Please design the short fixed boom that joins the centre of a camera multirotor to its folding joint. All distances are from the aircraft's centre, along the boom.

A split ring with a 25 mm bore grips the boom from 29 to 35 mm. A 25 mm clamp, 6 mm thick, sits at 112 mm; M3 set screws come in through it from above and below and must locate the boom. The folding joint has a shoulder at 124 mm and a 22.8 mm spigot that reaches back to 84 mm and is bonded in with a 0.1 mm glue line. The spigot has an opening 17 mm long and 13 mm high in each side, centred at 99.5 mm, where three 2.6 mm motor wires enter.

The rotors lift with 50 N at 400 mm. Outdoor use, dry weather. We need 400 a year.

The ring and clamp ask for 25 mm outside, and the spigot with its glue line for 23 mm inside, so this is a tube with a 1 mm wall. I saw it from phenolic laminate tube, 98 mm long. It runs from the joint's shoulder to 26 mm from the centre, 3 mm past the ring's inner face, so the whole seat is used.

The ring reacts with about 180 N. Where the spigot ends, 52 mm further out, that makes 9.4 N m, or 22 MPa in the plain tube.

The wire ports are milled through both sides, 17 x 13 mm with 3 mm corners. They lie near the neutral axis for lift, and the spigot backs the tube there. Their outer edge stops 1 mm short of the clamp. A 3.1 mm hole, drilled square to the ports, takes the tips of both set screws. They fix the angle of the tube and keep it from pulling out.

CAD program (OpenSCAD, mm):

```openscad
// Inner arm. It runs outward along x from its inner end, which is 26 mm from the aircraft's centre; z is up.

$fn = 96;

TUBE_D = 25;
TUBE_WALL = 1;
ROOT_CLAMP_R = 112;
INNER_ARM = 98;
PIN_HOLE = 3.1;
PORT_R = 99.5;
PORT = [17, 13];
PORT_CORNER = 3;
FOLD_R = 140;
INNER_L = 16;

eps = 0.01;

module tube(d, wall, length) {
    rotate([0, 90, 0])
        difference() {
            cylinder(d = d, h = length);
            translate([0, 0, -eps])
                cylinder(d = d - 2 * wall, h = length + 2 * eps);
        }
}

module rounded_rectangle(size, r) {
    offset(r = r)
        square([size[0] - 2 * r, size[1] - 2 * r], center = true);
}

INNER_ARM_R = FOLD_R - INNER_L - INNER_ARM;

difference() {
    tube(TUBE_D, TUBE_WALL, INNER_ARM);

    translate([PORT_R - INNER_ARM_R, 0, 0])
        rotate([90, 0, 0])
            linear_extrude(height = 2 * TUBE_D, center = true)
                rounded_rectangle(PORT, PORT_CORNER);

    translate([ROOT_CLAMP_R - INNER_ARM_R, 0, 0])
        cylinder(d = PIN_HOLE, h = 2 * TUBE_D, center = true);
}
```
